Close the left end of a gear housing and give people something to lift it by. The unit weighs about 23 kg and is carried by a handle at each end.

Measure y forward from the mast's centre and z up from the underside of the housing's 8 mm base plate. A 1.5 mm bent cover, to be joined to this piece, has its front at y = -70, its top at z = 248, a slope from (-160, 248) to (-199, 211), and its back at y = -199. The base plate's edge has M4 threads at y = -178 and -114, z = 4.

Inside, an encoder 38 mm across, centred at (-118, 68), comes within 2.5 mm. Behind it a terminal box, from y = -197.5 to -161.5 and z = 28 to 80, comes within 1 mm, and the cable glands on its top reach z = 98. The bow handle has M4 threads 100 mm apart; its place is yours. Rain and grit outside, oil inside. 100 a year.

The cover's section gives the outline, so this is a flat sheet of the same 1.5 mm DC01, which welds evenly to it. I carry it down past the cover to z = 0. There it laps the base plate's edge, and two M4 screws through 4.5 mm holes hold the hood's foot while rain runs off outside the joint.

The handle decides the rest. Its screws go in from inside, and with a washer their heads stand about 4 mm proud, more than the encoder or the terminal box leaves. So I set them at z = 113, above the encoder, the box and its glands, at y = -82 and -182. That centres the handle at y = -132, near the middle of the unit's depth. Large washers spread half of the 23 kg over the thin sheet.

The upper corners have a 3 mm radius. The sheet is laser-cut, its edges are chamfered where hands go, and it is painted with the hood.

The model, in OpenSCAD:

```openscad
// Gear hood side.

$fn = 96;

CLEAR_4 = 4.5;  // ISO 273
HOUSING_REAR = -199;
HOUSING_FRONT = -70;
COVER_T = 1.5;
SEAM_Z = 133;
LIFT_BASE_T = 8;
GEAR_HOOD_LINE = [
    [HOUSING_FRONT, LIFT_BASE_T],
    [HOUSING_FRONT, 248],
    [-160, 248],
    [HOUSING_REAR, 211],
    [HOUSING_REAR, SEAM_Z]
];
HOOD_R = 3;
SIDE_GUIDE_Y = -114;
SIDE_SCREWS = [for (y = [-178, SIDE_GUIDE_Y]) [y, LIFT_BASE_T / 2]];
LIFT_HANDLE = [-132, 113];
LIFT_HANDLE_L = 100;

// Rounded along the hood line, square at the foot.
module outline() {
    hull() {
        offset(r = HOOD_R) offset(delta = -HOOD_R) polygon(GEAR_HOOD_LINE);
        translate([HOUSING_REAR, 0])
            square([HOUSING_FRONT - HOUSING_REAR, LIFT_BASE_T]);
    }
}

module discs(d, places) {
    for (p = places)
        translate(p) circle(d = d);
}

// Drawn in (y, z), thickness along x.
rotate([90, 0, 90])
    linear_extrude(COVER_T)
        difference() {
            outline();
            translate(LIFT_HANDLE)
                discs(CLEAR_4, [[LIFT_HANDLE_L / 2, 0], [-LIFT_HANDLE_L / 2, 0]]);
            discs(CLEAR_4, SIDE_SCREWS);
        }
```
